Design the rear half of the shell round a small robot's upper arm. Measure x down the arm from the shoulder axis, y sideways, z backwards from the seam.

- Servo inside: x -10 to 28, y ±10, z to 15.5. A 20 mm horn comes out on the axis. Its fixing lug, z ±3, has 2.3 mm holes at (32, ±7).
- Front half: meets this one at z = 0 with a lip 1.2 mm high, and has threads in line with the lug's holes for 2.2 x 16 mm screws.
- Shoulder fork and cover: turn over the shell from z 19.0, out to 20.5 mm from the axis. On the torso's side two posts of the cover cross the seam's level; while the arm hangs they stand at x ±16, 17.2 mm sideways from its middle.
- Elbow: axis at x 59. A 20 mm wide metal fork, z 19 to 20.5, with screw heads to 22.1, is to be hidden. The forearm turns ±80° inside it; its end has a radius of 18 mm and it reaches z 17.7.
- A flat lead, 1.4 mm thick, enters at the top and runs to the servo's one flank; another runs from the other flank down to the elbow. On the flanks the front half's ribs pinch both at z -7. From there the second makes a loop of slack, which rises to z 12 in this half, between x 15 and 25 and 13 mm sideways from the middle, before it goes on down.
- The servo's case and the forks carry the joint loads.
- 20,000 a year for both arms.

This is a cover that also steadies a servo: ABS, injection moulded, with 2 mm walls.

Near the shoulder its outside lies at z 17.7, just over the servo and 1.3 mm under the fork. Its sides, 17 mm from the middle at the seam, clear the shoulder cover's posts by 0.2 mm. From x 21, beyond the shoulder cover's sweep, it flares out to 24.5 at x 43. The inside there is at 22.5, which clears the elbow's screw heads by 0.4 mm.

From about x 38 the side walls stop and only the elbow plate goes on, above z 18.3. The forearm keeps 0.6 mm there. The opening's edges lean 4°, so the mould halves can shut on each other.

A low collar locates the servo's case with 0.2 mm of play, and a 20.8 mm window lets the horn out. Two 7 mm bosses press on the lug and hold the screw heads, so the same two screws fix the servo and close the arm.

The front half's ribs pinch the 1.4 mm leads in a gap of about 1.2 mm. This half has the same rib on each flank, but it ends at z 2 and doesn't reach the leads at z -7; it holds nothing, and could be left out. The upper lead enters by a round-nosed notch in the seam. The other's loop lies between the servo and the side wall, which are 4.8 mm apart at z 12.

The model, in CadQuery:

```python
"""Upper arm rear."""

import math
import cadquery as cq

WALL = 2.0
RIB = 1.4
DRAFT, BOSS_DRAFT = 1.0, 0.6
SHUT_OFF = 4.0  # an opening's edge leans by this where the mould's halves shut on each other along it
LIP_HEIGHT, LIP_PLAY = 1.2, 0.15
BELOW_SEAM = -2.0  # skins run on this far past the seam, for the lip
CLEAR_D, WELL_D = 2.4, 4.5  # holes for 2.2 mm tapping screws: shank, head
WELL_BOSS_D, WELL_FLOOR = 7.0, 2.0
CABLE_NOTCH = 7.0
NOTCH_DEPTH = 2.4
NOTCH_NOSE = 1.25
GRIP_X, GRIP_GAP = 8.0, 1.1  # ribs beside a servo's flanks; the front half's pinch the leads
SERVO_HEAD = 10.0
SERVO_TAIL = 36.0
SERVO_HALF_WIDTH, SERVO_HALF_DEPTH, SERVO_CORNER = 10.0, 15.5, 4.0
LUG_X = 32.0
LUG_Y = 7.0
LUG_HALF = 3.0
WINDOW_D, SEAT_PLAY, COLLAR_HEIGHT, COLLAR_END = 20.8, 0.2, 2.8, 17.0
LUG_HOLES = [(LUG_X, LUG_Y), (LUG_X, -LUG_Y)]
FORK_REACH = 23.0
LINK = SERVO_TAIL + FORK_REACH  # from the shoulder's axis to the elbow's: a servo with a bracket on its tail
LIMB_HALF = SERVO_HALF_DEPTH + 0.2 + WALL  # half the depth of a shell round a servo
ARM_R, ARM_EDGE, ARM_WALL_END = 17.0, 4.0, 38.0
UPPER_ARM_FLARE = (21.0, 43.0, 24.5)  # from, to, and the height of the elbow plate


def slope(degrees):
    return math.tan(math.radians(degrees))


def post(x, y, d, root, tip, draft=BOSS_DRAFT):
    """A round boss or core pin of diameter d at its tip, with its root above."""
    length = root - tip
    cone = cq.Solid.makeCone(d / 2, d / 2 + length * slope(draft), length, cq.Vector(x, y, tip))
    return cq.Workplane(obj=cone)


def rib(x, y, root, tip):
    """A drafted rib that fills the limits x and y at its root."""
    lean = abs(tip - root) * slope(BOSS_DRAFT)
    width, height = max(x) - min(x), max(y) - min(y)
    return (
        cq.Workplane("XY", origin=(sum(x) / 2, sum(y) / 2, root))
        .rect(width, height)
        .workplane(offset=tip - root)
        .rect(width - 2 * lean, height - 2 * lean)
        .loft(ruled=True)
    )


def doorway(start, half, r):
    """The room beyond X = start between the two plates of a fork; it is widest at the seam."""
    lean = math.radians(SHUT_OFF)
    x, z = start + r - r * math.cos(lean), half - r + r * math.sin(lean)
    return (
        cq.Workplane("XZ")
        .moveTo(x - (z + 20) * math.tan(lean), -20)
        .lineTo(x, z)
        .tangentArcPoint((start + r, half), relative=False)
        .lineTo(start + 80, half)
        .lineTo(start + 80, -20)
        .close()
        .extrude(100, both=True)
    )


def cable_notch():
    """The leads' way through the seam on top of the shoulder; the wall ends in a round nose on each side of it."""
    middle = ARM_R - WALL / 2

    def spot(side, z, out=0):
        lean = (NOTCH_DEPTH - z) * slope(SHUT_OFF)
        turn = side * (CABLE_NOTCH / 2 + NOTCH_NOSE + lean) / middle
        radius = middle + out * (1.5 * WALL + 2 * lean)
        return -radius * math.cos(turn), radius * math.sin(turn)

    def corners(z):
        return [spot(side, z, out) for side, out in ((-1, 1), (1, 1), (1, -1), (-1, -1))]

    gap = (
        cq.Workplane("XY", origin=(0, 0, -3))
        .polyline(corners(-3))
        .close()
        .workplane(offset=NOTCH_DEPTH + 3)
        .polyline(corners(NOTCH_DEPTH))
        .close()
        .loft(ruled=True)
    )
    for side in (-1, 1):
        x, y = spot(side, 0)
        gap = gap.cut(post(x, y, 2 * (NOTCH_NOSE - 4 * slope(SHUT_OFF)), NOTCH_DEPTH + 1, -4, SHUT_OFF))
    return gap


def servo_case(play, z):
    """The outline of a servo's case at height z, larger by play all round."""
    return (
        cq.Sketch()
        .rect(60 + 2 * play, 2 * (SERVO_HALF_WIDTH + play))
        .vertices()
        .fillet(SERVO_CORNER + play)
        .moved(cq.Location(cq.Vector(30 - SERVO_HEAD, 0, z)))
    )


def servo_collar():
    """The low wall that locates a servo's case in a shell."""
    low, high = LIMB_HALF - WALL - COLLAR_HEIGHT, LIMB_HALF + 1
    lean = slope(BOSS_DRAFT)
    outer = (
        cq.Workplane("XY")
        .placeSketch(
            servo_case(SEAT_PLAY + RIB, low),
            servo_case(SEAT_PLAY + RIB + (high - low) * lean, high),
        )
        .loft(ruled=True)
    )
    inner = (
        cq.Workplane("XY")
        .placeSketch(
            servo_case(SEAT_PLAY + lean, low - 1),
            servo_case(SEAT_PLAY - (high + 1 - low) * lean, high + 1),
        )
        .loft(ruled=True)
    )
    return outer.cut(inner).intersect(rib((-20, COLLAR_END), (-20, 20), high + 1, low - 1))


def upper_arm_skin(depth):
    """The skin of a link that is slim round its servo and flares out over the next fork."""
    start, end, high = UPPER_ARM_FLARE
    angle = 2 * math.atan((high - LIMB_HALF) / (end - start))
    r = 0.48 * (end - start) / math.sin(angle)

    # the climb of the straight piece between the flare's two arcs
    dx, dz = end - start, LIMB_HALF + 2 * r - high
    climb = math.atan2(dx, dz) - math.acos(2 * r / math.hypot(dx, dz))
    sin, cos = math.sin(climb), math.cos(climb)
    roof = (
        cq.Workplane("XZ")
        .moveTo(-60, -20)
        .lineTo(-60, LIMB_HALF - depth)
        .lineTo(start, LIMB_HALF - depth)
        .tangentArcPoint((start + (r + depth) * sin, LIMB_HALF + r - (r + depth) * cos), relative=False)
        .lineTo(end - (r - depth) * sin, high - r + (r - depth) * cos)
        .tangentArcPoint((end, high - depth), relative=False)
        .lineTo(110, high - depth)
        .lineTo(110, -20)
        .close()
        .extrude(100, both=True)
    )

    root, tip = BELOW_SEAM - depth, 30
    root_d, tip_d = (2 * (ARM_R - depth - z * slope(DRAFT)) for z in (root, tip))
    sides = (
        cq.Workplane("XY", origin=(LINK / 2, 0, root))
        .slot2D(LINK + root_d, root_d)
        .workplane(offset=tip - root)
        .slot2D(LINK + tip_d, tip_d)
        .loft(ruled=True)
    )

    # Rounds the edges between the skin's roof and its drafted sides.
    return (
        sides.intersect(roof)
        .edges("not |Y")
        .filter(lambda edge: edge.Center().z > 14)
        .fillet(max(ARM_EDGE - depth, 0.6))
    )


# half a housing, with a rebate round its rim
above_seam = cq.Workplane("XY").box(400, 400, 400, centered=(True, True, False))
rebate = upper_arm_skin((WALL - LIP_PLAY) / 2).intersect(
    cq.Workplane("XY", origin=(0, 0, -1)).box(400, 400, LIP_HEIGHT + 2 * LIP_PLAY + 1, centered=(True, True, False))
)
half = upper_arm_skin(0).intersect(above_seam).cut(rebate).cut(upper_arm_skin(WALL))

# What a shell gains for a servo: its collar, two bosses that clamp the fixing lug, and the leads' grips.
seat = servo_collar()
for x, y in LUG_HOLES:
    seat = seat.union(post(x, y, WELL_BOSS_D, LUG_HALF + 55, LUG_HALF))
for flank in (1, -1):
    seat = seat.union(
        rib(
            (GRIP_X - RIB / 2, GRIP_X + RIB / 2),
            (flank * (SERVO_HALF_WIDTH + GRIP_GAP), flank * 22),
            LIMB_HALF,
            2,
        )
    )

# Bosses and ribs, cut off where they have run well into the wall.
half = half.union(seat.intersect(upper_arm_skin(1.3)))

# the horn's window
window_z = LIMB_HALF - WALL - COLLAR_HEIGHT - 1
half = half.cut(cq.Workplane("XY", origin=(0, 0, window_z)).circle(WINDOW_D / 2).extrude(30 - window_z))

# The sunk holes for the tapping screws' heads and shanks.
half = half.cut(
    cq.Workplane("XY", origin=(0, 0, LUG_HALF)).pushPoints(LUG_HOLES).circle(CLEAR_D / 2).extrude(WELL_FLOOR + 1)
)
for x, y in LUG_HOLES:
    half = half.cut(post(x, y, WELL_D, LUG_HALF + 55, LUG_HALF + WELL_FLOOR))

# The forearm's room between the elbow plates, and the cable notch on top of the shoulder.
half = half.cut(doorway(ARM_WALL_END, LIMB_HALF + 0.6, 4)).cut(cable_notch())

result = half
```
